Needed: 960 a year of a part that holds a small steel bridge 56 mm off the side plate of a rail trolley. Two of them stand 20 mm above and below the axis of a sprung roller fork, and an M6 screw runs through each from the bridge into the plate. The fork slides between them and reaches 10.4 mm from its axis, play included. When the fork hits its outward stop it pushes the bridge away from the plate with 270 N, shared by the two screws. Coal dust and water get everywhere.

The screw takes the pull, so this part only has to stay stiff under the screw's clamping force and keep the bridge parallel to the plate. That is a plain tube, turned and drilled from free-cutting bar and zinc-plated.

The length is 56 mm, and both ends are faced square. The bore of 6.6 mm clears the M6 screw. An outside diameter of 12 mm leaves a wall of 2.7 mm and, after the 0.5 mm chamfers, about 61 mm² of end face to bear on. It also stays 3.6 mm clear of the sliding fork, so packed dust doesn't bind it. Each screw sees 135 N from the stop, little beside the clamping force of an M6, so the joint stays closed. At 960 a year, one short cycle in a bar lathe suits it. Blackening would hardly protect free-cutting steel from water, so the pillar would rust and might seize on its screw. The finish is therefore zinc plating, 8 µm thick, which takes only 0.016 mm of the 0.6 mm between bore and screw. Little zinc reaches the middle of so long a bore, so the screw's shank is greased before it goes in.

The part in build123d (millimetres):

```python
"""Guide pillar, zinc-plated 8 µm thick; the sizes are those before plating."""

from build123d import *

PILLAR_L = 56
CLEAR = {3: 3.4, 4: 4.5, 5: 5.5, 6: 6.6, 8: 9, 10: 11, 12: 13.5}


def outline(*corners, on=Plane.XY):
    """A polygon; a third number rounds that corner."""
    with BuildSketch(on) as sketch:
        with BuildLine():
            Polyline(*[c[:2] for c in corners], close=True)
        make_face()
        for x, y, *radius in corners:
            if radius and radius[0]:
                fillet(sketch.vertices().sort_by_distance((x, y, 0))[0], radius[0])
    return sketch.sketch


def half_section(*corners):
    """Half the section of a turned piece, as (diameter, z); a third number chamfers that corner."""
    points, spots = [Vector(d / 2, z) for d, z, *_ in corners], []
    for k, (here, corner) in enumerate(zip(points, corners)):
        sides = (points[k - 1], points[(k + 1) % len(points)]) if len(corner) > 2 else ()
        spots += [here + (other - here).normalized() * corner[2] for other in sides] or [here]
    return outline(*[(p.X, p.Y) for p in spots], on=Plane.XZ)


with BuildPart() as pillar:
    revolve(half_section((CLEAR[6], 0), (12, 0, 0.5), (12, PILLAR_L, 0.5), (CLEAR[6], PILLAR_L)), Axis.Z)

result = pillar.part
```
